- Braces the foot of a kiosk robot's column against pushes from front and back. Two upright pillars carry the column; each gets one brace on its inner side.
- Datum: the line where the pillar's inner face meets the deck, at the pillar's middle.
- The pillar is a 30 x 30 mm aluminium profile with an 8 mm groove up the middle of that face. One M8 screw up its core holds it to the deck.
- The deck is 4.76 mm aluminium, with 5.5 mm holes 24 mm inboard and 65 mm to front and back.
- Room: 43 mm inboard to a fuse block's foot, and 250 mm up to a cross member.
- Load: 90 N at the shoulder, 1,061 mm above the deck, shared by two pillars: 48 N m each.
- Dry indoor air; 80 a year.

On its own, the pillar would lever 48 N m over half of its 30 mm foot: 3.2 kN on one screw in an aluminium thread. The gusset spreads this over deck screws 130 mm apart, 48 / 0.13 = 370 N each.

It is an angle, laser cut and bent once from 3.04 mm steel and zinc plated. The upright lies flat on the pillar's inner face, so a push from front or back loads the sheet in its own plane, where it is stiff. It is 170 mm wide for the first 24 mm, then tapers to the pillar's 30 mm at 170 high.

Two holes, 60 and 150 mm up, take screws into nuts in the groove. The foot is 36 mm deep, which stays clear of the fuse block.

The part in build123d (millimetres):

```python
"""Gusset."""

from build123d import *

THIN, THICK, PLATE = 1.9, 3.04, 4.76  # stock sheet
BEND_R = {THIN: 2, THICK: 4, PLATE: 5}
CLEAR = {3: 3.4, 4: 4.5, 5: 5.5, 6: 6.6, 8: 8.4}
PROFILE = 30
GUSSET, GUSSET_FOOT, GUSSET_SCREW, GUSSET_SCREW_Z = (170, 170), 36, (24, 65), (60, 150)
SIDES = (-1, 1)
X, Y, Z = Vector(1, 0, 0), Vector(0, 1, 0), Vector(0, 0, 1)


def at(point, way=Z, across=None):
    """The place at point whose z runs along way and whose x runs along across."""
    return Plane(point, across or (Y if abs(Vector(way).X) > 0.7 else X), way).location


def both_sides(half):
    return [(-x, *rest) for x, *rest in half[::-1]] + list(half)


def shifted(line, by):
    """The open polyline, moved to its right."""
    points = [Vector(p) for p in line]
    normals = [(b - a).normalized().cross(Z) for a, b in zip(points, points[1:])]
    moved = [p + (m + n) * (by / (1 + m.dot(n))) for p, m, n in zip(points, [normals[0], *normals], [*normals, normals[-1]])]
    return [(p.X, p.Y) for p in moved]


def bore(places, d, deep):
    """Round holes that run down each place's z, and as far up."""
    with Locations(*places):
        Hole(d / 2, deep)


def folded(path, t):
    """The section of a sheet that lies to the left of path, with a bend at each corner."""
    other = shifted(path, -t)
    with BuildSketch() as section:
        Polygon(*path, *other[::-1], align=None)
        for a, b, c, twin in zip(path, path[1:], path[2:], other[1:]):
            left = (Vector(b) - Vector(a)).cross(Vector(c) - Vector(b)).Z > 0
            for point, outside in ((b, left), (twin, not left)):
                fillet(section.vertices().sort_by_distance(point)[0], BEND_R[t] + t * outside)
    return section.sketch


long, high = GUSSET
with BuildPart() as gusset:
    extrude(Plane.XZ * folded([(-GUSSET_FOOT, 0), (0, 0), (0, high)], THICK), long / 2, both=True)
    with BuildSketch(Plane.YZ):
        Polygon(*both_sides([(long / 2, 0), (long / 2, 24), (PROFILE / 2, high)]), align=None)
    extrude(amount=GUSSET_FOOT, both=True, mode=Mode.INTERSECT)
    bore([(-GUSSET_SCREW[0], side * GUSSET_SCREW[1]) for side in SIDES], CLEAR[5], THICK)
    bore([at((0, 0, z), X) for z in GUSSET_SCREW_Z], CLEAR[5], THICK)

result = gusset.part
```
